This plate closes a robot's chassis. Centre is the datum: x ahead, y left. Its underside lies 155 above the floor, inside a base 840 × 560.

- Inner girders, 15 thick, y ±92.5: M5 at x −145, −55, 45, 180.
- Outer girders, y ±210: M5 at x ±126, ±148, ±170.
- Posts of 22 through it at (±320, ±210), carrying the cabinet.
- Stays, M5: (42, 210), (−42, −210).
- Scanners at (±300, 0): 76 cans, M3 on a 72 square.
- Camera brackets, M4: (357.2, ±121), (362.5, ±85.4).
- Cover rims, M3 from above: (±200, ±256), (±390, ±85).
- Cable grommet, 26: (270, 110).
- Wheels of 165, y 230 to 282, with 128 motors and 124 brakes inboard, as far in as y 156; axles 82.5 up, rising 11.
- Battery and electronics, x −235 to 220, y ±70: access from above.

Sixty a year.

Nearly every feature is a hole or a cut-out in one plane, so this is a flat laser blank with no bends. I choose 3 mm 5052, about a third of the weight of the same plate in steel, with powder coating.

The service opening is 464 × 169 mm. That is as wide as it can be while the deck still lies on the full top of both inner girders, whose inner faces are 170 apart, and the lid's screws share the girders' threads.

At each wheel the edge is cut away in two steps. A raised tyre reaches through the deck's level about 55 mm either side of the axle, so that part of the well is 66 mm either way. The motor's crown needs less, and gets 32.

Post holes are 23 mm, for easy lowering. The cover screws come from above and are undone for service, which a short thread in soft aluminium stands badly, so those holes are 4.2 mm for M3 clinch nuts.

The part in CadQuery (millimetres):

```python
"""Deck."""

import math
import cadquery as cq

CLEAR = {3: 3.4, 4: 4.5, 5: 5.5, 6: 6.6, 8: 9.0}
CLINCH_HOLE = {3: 4.2, 4: 5.4}
SIGNS = (1, -1)
CORNER_X, CORNER_Y, CORNER_R, BOW_R = 275, 155, 125, 750  # the base's plan: four corners, two bowed ends
BASE_Y = CORNER_Y + CORNER_R
BOW_ANGLE = math.degrees(math.asin(CORNER_Y / (BOW_R - CORNER_R)))
BOW_X = CORNER_X - (BOW_R - CORNER_R) * math.cos(math.radians(BOW_ANGLE))
EYE_AIM = 8.5
EYE_R = 741
CAMERA = (25, 90, 25)
RIM_SCREWS = [(200, s * (BASE_Y - 24)) for s in SIGNS] + [(390, s * 85) for s in SIGNS]
POST_X = 320
POST_Y = 210
POST_D = 22
STAY_X = 42
DECK_T, DECK_INSET, DECK_WELL = 3, 16, [(32, 152), (32, 219.5), (66, 219.5), (66, 300)]
BAY_X = -10
BAY_SIZE = (464, 169)
SCANNER_X, SCANNER_CAN, SCANNER_HOLES = 300, (76, 22), [(a * 36, b * 36) for a in SIGNS for b in SIGNS]
DECK_PORT, PORT_D = (270, 110), 26
BRACKET_HOLES = [(-18, s * 18) for s in SIGNS]
GIRDER_Y = (92.5, POST_Y)
DECK_SCREW_X = ((-145, -55, 45, 180), (126, 148, 170))


def both_ends(points):
    """Points of the front half, and their twins half a turn round."""
    return [(s * x, s * y) for s in SIGNS for x, y in points]


def both_sides(xs, y):
    """Points along the left side, and then along the right."""
    return [(x, s * y) for s in SIGNS for x in xs]


def plan(grow):
    """The base's outline, grown by so much."""
    r, a = CORNER_R + grow, math.radians(BOW_ANGLE)
    x, y = CORNER_X + r * math.cos(a), CORNER_Y + r * math.sin(a)
    m = (a + math.pi / 2) / 2
    mx, my = CORNER_X + r * math.cos(m), CORNER_Y + r * math.sin(m)
    sketch = cq.Workplane("XY").moveTo(-CORNER_X, -(CORNER_Y + r))
    for s in SIGNS:
        sketch = (
            sketch.lineTo(s * CORNER_X, -s * (CORNER_Y + r))
            .threePointArc((s * mx, -s * my), (s * x, -s * y))
            .threePointArc((s * (BOW_X + BOW_R + grow), 0), (s * x, s * y))
            .threePointArc((s * mx, s * my), (s * CORNER_X, s * (CORNER_Y + r)))
        )
    return sketch.close()


POSTS = both_ends([(POST_X, s * POST_Y) for s in SIGNS])
STAYS = both_ends([(STAY_X, POST_Y)])
DECK_SCREWS = both_sides(DECK_SCREW_X[0], GIRDER_Y[0]) + both_ends(both_sides(DECK_SCREW_X[1], GIRDER_Y[1]))
EYES = [
    cq.Location((BOW_X, 0, 0), (0, 0, 1), s * EYE_AIM) * cq.Location((EYE_R - CAMERA[0], 0, 0)) for s in SIGNS
]  # the cameras' backs
BRACKET_SCREWS = [(eye * cq.Location((x, y, 0))).toTuple()[0][:2] for eye in EYES for x, y in BRACKET_HOLES]


def wheel_well(corners, t, s):
    points = [(x, s * y) for x, y in corners] + [(-x, s * y) for x, y in reversed(corners)]
    return cq.Workplane("XY").polyline(points).close().extrude(t).edges("|Z").fillet(5)


deck = plan(-DECK_INSET).extrude(DECK_T)
for s in SIGNS:
    deck = deck.cut(wheel_well(DECK_WELL, DECK_T, s))

bay = cq.Workplane("XY").center(BAY_X, 0).rect(*BAY_SIZE).extrude(DECK_T).edges("|Z").fillet(8)
deck = deck.cut(bay)

scanners = both_ends([(SCANNER_X + x, y) for x, y in SCANNER_HOLES[:]])
for points, d in (
    (POSTS, POST_D + 1),
    (STAYS + DECK_SCREWS, CLEAR[5]),
    (BRACKET_SCREWS, CLEAR[4]),
    (scanners, CLEAR[3]),
    (both_ends([(SCANNER_X, 0)]), SCANNER_CAN[0] + 1),
    (both_ends(RIM_SCREWS), CLINCH_HOLE[3]),
    ([DECK_PORT], PORT_D),
):
    deck = deck.cut(cq.Workplane("XY").pushPoints(points).circle(d / 2).extrude(DECK_T))

result = deck
```
